The last pinion of a servo's gear train drives the output wheel: brass, module 0.4, 40 teeth of 25 degrees without profile shift, 10.9 mm away, at 2.86:1. It turns on a fixed 1.49 mm hardened axle at up to 119 rpm and passes on 0.73 N m at peak. Taking its free end as zero, which rubs on another steel gear's hub, the output wheel's teeth lie from 0 to 4.4 mm. A brass wheel, which drives it, must be fixed on it from 5.1 to 7.3 mm and never slip. A hub of 10.8 mm diameter turns 9 mm from its axis, up to 2.2 mm high. The shop can't grind a bore this small. Grease is the only protection from damp, and 100,000 are needed each year.

The ratio and the 40-tooth wheel give 14 teeth. Standard centres would be 0.4 × 54 / 2 = 10.8 mm, so a profile shift of 0.25 makes up the remaining 0.1 mm. The tips come to 6.6 mm, which clears the neighbouring hub by 0.3 mm.

The teeth carry at most 0.73 / 0.0028 = 260 N, friction included, and each meets nearly three times as often as the wheel's. Case-hardened steel takes that, and lets 0.04 mm of tooth thickness go to the softer brass. The piece is turned, reamed, hobbed, hardened and then ground outside.

The bore is reamed to 1.52 mm before hardening. The 0.03 mm of play on the axle allows for movement in the quench, as it can't be ground afterwards.

To hold the wheel, the same teeth run on through the last 2.2 mm, turned down to 5.9 mm. They press into a bore broached to their form with 0.03 mm of grip. Torque passes through 14 teeth, not friction, and the full-height teeth make a shoulder that sets the wheel's place.

The part in CadQuery (millimetres):

```python
"""Pinion 3, standing on its wheel's end: the free end, the brief's zero, is at z = 7.3, and the brief's heights run down from there."""

import math
import cadquery as cq

BACKLASH = 0.01  # taken off every tooth; the wheels give more, so that they run free on moulded centres


class Gear:
    def __init__(self, module, teeth, shift, pressure=20, extra=0, backlash=BACKLASH):
        self.module, self.teeth, self.shift = module, teeth, shift
        self.pressure, self.extra, self.backlash = pressure, extra, backlash


class Pinion:
    def __init__(self, gear, length, seat_d, seat_l):
        self.gear, self.length, self.seat_d, self.seat_l = gear, length, seat_d, seat_l


PINION_3 = Gear(0.4, 14, 0.25, 25, -0.04)
PINION_BORE = 1.52  # too fine to grind, so it is reamed with room for the quench
EDGE = 0.1  # break on small turned edges
STEEL_3 = Pinion(PINION_3, 7.3, 5.9, 2.2)


def tip_d(gear):
    return gear.module * (gear.teeth + 2 + 2 * gear.shift)


def root_d(gear):
    return tip_d(gear) - 4.5 * gear.module


def polar(radius, angle):
    return radius * math.cos(angle), radius * math.sin(angle)


def half_tooth(gear, radius):
    """Half the angle that an involute tooth takes up at this radius."""
    pressure, pitch_r = math.radians(gear.pressure), gear.module * gear.teeth / 2
    roll = math.acos(min(pitch_r * math.cos(pressure) / radius, 1))
    thickness = gear.module * (math.pi / 2 + 2 * gear.shift * math.tan(pressure)) + gear.extra - gear.backlash
    return thickness / (2 * pitch_r) + math.tan(pressure) - pressure - math.tan(roll) + roll


def gap_flanks(gear):
    """Points from root to tip on both flanks of the gap that follows the tooth on +x."""
    root, tip, middle = root_d(gear) / 2, tip_d(gear) / 2, math.pi / gear.teeth
    radii = [root + (tip - root) * share for share in (0, 0.3, 0.55, 0.8, 1.03)]
    return [[polar(r, middle + side * (middle - half_tooth(gear, r))) for r in radii] for side in (-1, 1)]


def tooth_gaps(gear, length):
    """All the gaps of a gear, from z = 0 up to this length; a tooth points along +x."""
    flanks, tip, middle = gap_flanks(gear), tip_d(gear) / 2, math.pi / gear.teeth
    gap = (
        cq.Workplane("XY")
        .moveTo(*flanks[0][0])
        .spline(flanks[0][1:], includeCurrent=True)
        .lineTo(*polar(tip + gear.module, middle))
        .lineTo(*flanks[1][-1])
        .spline(flanks[1][-2::-1], includeCurrent=True)
        .close()
        .extrude(length)
        .val()
    )
    return (
        cq.Workplane("XY")
        .polarArray(0, 0, 360, gear.teeth)
        .eachpoint(lambda loc: gap.moved(loc), useLocalCoordinates=False)
    )


pinion = STEEL_3

bore, seat, tip, top = PINION_BORE / 2, pinion.seat_d / 2, tip_d(pinion.gear) / 2, pinion.length
blank = (
    cq.Workplane("XZ")
    .polyline([(bore + EDGE, 0), (seat - EDGE, 0), (seat, EDGE), (seat, pinion.seat_l), (tip, pinion.seat_l), (tip, top - EDGE),
               (tip - EDGE, top), (bore + EDGE, top), (bore, top - EDGE), (bore, EDGE)])
    .close()
    .revolve(360, (0, 0, 0), (0, 1, 0))
)

result = blank.cut(tooth_gaps(pinion.gear, top))
```
